- Holds the front idler's axle on one side of a tracked robot and moves to tension the track.
- 600 a year, two per robot.
- Datum: the axle's axis, and the outer face of the hull's side plate on which the part lies.
- The plate is 5 mm thick. Its slots pass M5 screws from inside, 25 mm ahead of and 33 mm behind the axle, 11 mm above and below it.
- Travel: 4 mm forward, 12 mm back.
- The axle has an M12 x 1.25 threaded end, 14.5 mm long with its relief, and a 17 mm hexagon that seats on the outer face.
- A jack screw pushes forward from behind, at axle height, 7.5 mm off the plate.
- A fixed bar starts 62 mm behind the axle. The track's edge runs 17 mm off the plate.
- Track pull: up to 630 N rearward, 52 mm off the plate.
- Water and grit.

Between plate and track there are 17 mm. A 15 mm thick plate leaves 2 mm to the moving track and takes the axle's whole 14.5 mm end without it touching the hull.

It is a plain 90 x 40 mm rectangle, lasered from 6061, then drilled and tapped on the mill. The rear edge lies 49 mm behind the axle: wound fully back by 12 mm, it stops 1 mm short of the bar. That edge is also where the jack screw pushes, so the screw takes the track's pull directly and the clamping screws needn't hold it by friction.

They do hold the tilt. 630 N at 52 mm is 33 N m, and over the 58 mm between the screw pairs that is 565 N, or about 280 N a screw. The four M5 holes are tapped right through, so the screws come from inside the hull and no heads stand toward the track.

The part in build123d (millimetres):

```python
"""Idler slide. x runs rearward from the hull's front wall and y up from the ground, so the axle's axis is at x = 111, y = 50.6; z = 0 lies on the side plate."""

from math import pi
from build123d import *

TOOTH_PITCH = 10
WHEEL_TEETH = 28
ROAD_TEETH = 15
PITCH_LINE = 0.92
WHEEL_R, ROAD_R = (n * TOOTH_PITCH / (2 * pi) - PITCH_LINE for n in (WHEEL_TEETH, ROAD_TEETH))
TRACK_BACK = 4
CLEAT_H = 3
AXLE_Z, ROAD_Z = (r + TRACK_BACK + CLEAT_H for r in (WHEEL_R, ROAD_R))
DRIVE_Y, WHEELBASE = 501, 390
IDLER_Y = DRIVE_Y - WHEELBASE
BAR_T = 15
SLIDE_FRONT, SLIDE_REAR, SLIDE_H = 70, 160, 40
SLIDE_SCREWS = [(y, AXLE_Z + h) for y in (86, 144) for h in (-11, 11)]
AXLE_THREAD = 12

with BuildPart() as part:
    with BuildSketch():
        with Locations(((SLIDE_FRONT + SLIDE_REAR) / 2, AXLE_Z)):
            RectangleRounded(SLIDE_REAR - SLIDE_FRONT, SLIDE_H, 4)
    extrude(amount=BAR_T)
    with Locations((IDLER_Y, AXLE_Z)):
        Hole(AXLE_THREAD / 2)
    with Locations(*SLIDE_SCREWS):
        Hole(2.5)

result = part.part
```
